This is the fixed half of a drone motor that hangs under its arm, in the rain. Depths are from the arm's flat underside.

Four M3 screws on a 26 mm circle come down from the arm and reach 6 mm in. Two 8 x 16 x 5 bearings, with an 8 mm spacer between them, end at 22 mm depth; a 10 mm washer on the shaft turns above them. The stator, 62 mm across with a 20 mm bore, sits from 12.5 to 20.5 mm; its coils start at 9.7 mm. Round it spins a magnet ring 71 mm across, whose top is at 10 mm. Only 0.5 mm of air separates magnets and stator.

Three leads leave upward, 24 mm from the axis, through a grommet for a 9 mm hole in 1.5 mm sheet.

Peak thrust is 52 N upward, peak torque 1.5 N m. We need 400 a year.

With 0.5 mm of air gap, what matters most is that stator and bearings share one axis. So I turn the base from 6061 bar and cut the bearing seat and the stator seat in the same chucking.

The hub is a tube: 16.02 mm inside for both bearings and their spacer, 19.96 mm outside for the stator, which is bonded on. A shoulder at 4 mm depth stops the upper bearing and takes the 52 N of thrust. Nothing stops the bearings from below, and the bore is a loose fit, so their outer rings are bonded in as well: on the ground the rotor hangs on that bond. Above it, a 13 mm bore clears the washer.

Round the hub, a pad 31.4 mm across and 7 mm thick gives the M3 screws their thread. Beyond it the plate thins to 1.5 mm, which suits the grommet and saves weight.

A skirt 1.2 mm thick hangs from the rim down to 9.5 mm, half a millimetre above the spinning ring, and sheds rain outside the coils. The part is anodised.

The part in FreeCAD (millimetres):

```python
"""Motor base."""

import FreeCAD as App
import Part
from FreeCAD import Vector

MOTOR_HOLES = [(13, 0), (0, 13), (-13, 0), (0, -13)]
WIRE_X, WIRE_HOLE = 24, 9
MOTOR_D = 71
SKIRT_Z = -9.5
BASE_T, SKIRT_BORE, PAD_D, PAD_Z, NECK_D = 1.5, 68.6, 31.4, -7, 22.4
STATOR_BORE = 20
STATOR_Z = (-12.5, -20.5)
BEARING_D = 16
BEARING_W = 5
BEARING_Z = (-9, -22)
BASE_OUTSIDE = [
    (STATOR_BORE / 2 - 0.4, BEARING_Z[1]),
    (STATOR_BORE / 2 - 0.02, BEARING_Z[1] + 0.4),
    (STATOR_BORE / 2 - 0.02, STATOR_Z[0]),
    (NECK_D / 2, STATOR_Z[0]),
    (NECK_D / 2, PAD_Z),
    (PAD_D / 2, PAD_Z),
    (PAD_D / 2, -BASE_T),
    (SKIRT_BORE / 2, -BASE_T),
    (SKIRT_BORE / 2, SKIRT_Z),
    (MOTOR_D / 2, SKIRT_Z),
    (MOTOR_D / 2, -0.8),
    (MOTOR_D / 2 - 0.8, 0),
]
BASE_INSIDE = [
    (BEARING_D / 2 + 0.3, BEARING_Z[1]),
    (BEARING_D / 2 + 0.01, BEARING_Z[1] + 0.3),
    (BEARING_D / 2 + 0.01, BEARING_Z[0] + BEARING_W),
    (6.5, BEARING_Z[0] + BEARING_W),
    (6.5, 0),
]


def rounds(places, d, z0, z1):
    """A post, or a hole, from z0 to z1 at each place."""
    return [Part.makeCylinder(d / 2, abs(z1 - z0), Vector(x, y, min(z0, z1))) for x, y in places]


def turned(section):
    """A section of (radius, height) points, revolved."""
    points = [Vector(r, 0, h) for r, h in section]
    face = Part.Face(Part.makePolygon(points + points[:1]))
    return face.revolve(Vector(0, 0, 0), Vector(0, 0, 1), 360)


base = turned([*BASE_OUTSIDE, *reversed(BASE_INSIDE)])
base = base.cut(rounds(MOTOR_HOLES, 3, PAD_Z, 0))
base = base.cut(rounds([(WIRE_X, 0)], WIRE_HOLE, -BASE_T, 0))

result = base
Part.show(result)
```
